A muscle sensor in a prosthetic socket reads well only while it touches the skin. This part sits behind the sensor and keeps it there as the arm muscle swells and shrinks.

The sensor's back is flat, 18 x 27 mm. Behind it the rigid socket has a flat-bottomed pocket, 9 x 13 mm with 4 mm corners, whose floor is 2.2 mm from the sensor's back at rest. The sensor can retreat 1 mm before it meets the socket. To fit it, the technician presses it in by 0.7 mm and slides it 4.2 mm lengthwise, with your part already in place. Sweat gets in. Two sensors an arm make 200 pieces a year.

The gap is 2.2 mm at rest and 1.2 mm with the sensor pushed fully back, so the part must still press at the first and not go solid at the second. Foam does both in one piece, where a metal spring would need a guide in a very shallow pocket.

I take 3 mm sheet of closed-cell foam, because open cells would soak up the sweat. It is squeezed by 27% at rest and by 60% at the end of the sensor's travel. In plan it is 8 x 12 mm, which leaves 0.5 mm along the pocket's sides and 0.3 mm in its corners for the foam to spread. Its corners are rounded to 3 mm, to follow the pocket's. The outline is cut straight from the sheet and needs no tool. The piece is glued to the pocket's floor, so that the sensor doesn't drag it along when it slides in. How hard it presses depends on the foam grade, and is to be tried on the skin.

The model, in build123d:

```python
"""Electrode cushion."""

import math
from build123d import *

CUSHION = (8, 12, 3)
CUSHION_T = 3


def sin(a):
    return math.sin(math.radians(a))


def cos(a):
    return math.cos(math.radians(a))


def outline(corners):
    """A face through corners (x, y) or (x, y, radius)."""
    points, ends = [Vector(c[0], c[1]) for c in corners], []
    for k, corner in enumerate(corners):
        p, r = points[k], corner[2] if len(corner) > 2 else 0
        a, b = (points[k - 1] - p).normalized(), (points[(k + 1) % len(points)] - p).normalized()
        half = a.get_angle(b) / 2
        back = r * cos(half) / sin(half)
        ends.append((p + a * back, p + (a + b).normalized() * (r / sin(half) - r), p + b * back) if r else (p, p, p))
    return closed(ends)


def closed(ends):
    """The face inside arcs (start, middle, end) and the lines between them."""
    edges = []
    for arc, after in zip(ends, ends[1:] + ends[:1]):
        if (arc[0] - arc[2]).length > 1e-6:
            edges.append(Edge.make_three_point_arc(*arc))
        if (arc[2] - after[0]).length > 1e-6:
            edges.append(Edge.make_line(arc[2], after[0]))
    return Face(Wire(edges))


def upright(face, z0, z1):
    return Solid.extrude(Pos(0, 0, z0) * face, (0, 0, z1 - z0))


def oblong(x0, x1, y0, y1, r=0):
    return outline([(x0, y0, r), (x1, y0, r), (x1, y1, r), (x0, y1, r)])


def centred(w, h, r=0, x=0, y=0):
    return oblong(x - w / 2, x + w / 2, y - h / 2, y + h / 2, r)


with BuildPart() as cushion:
    add(upright(centred(*CUSHION), 0, CUSHION_T))

result = cushion.part
```
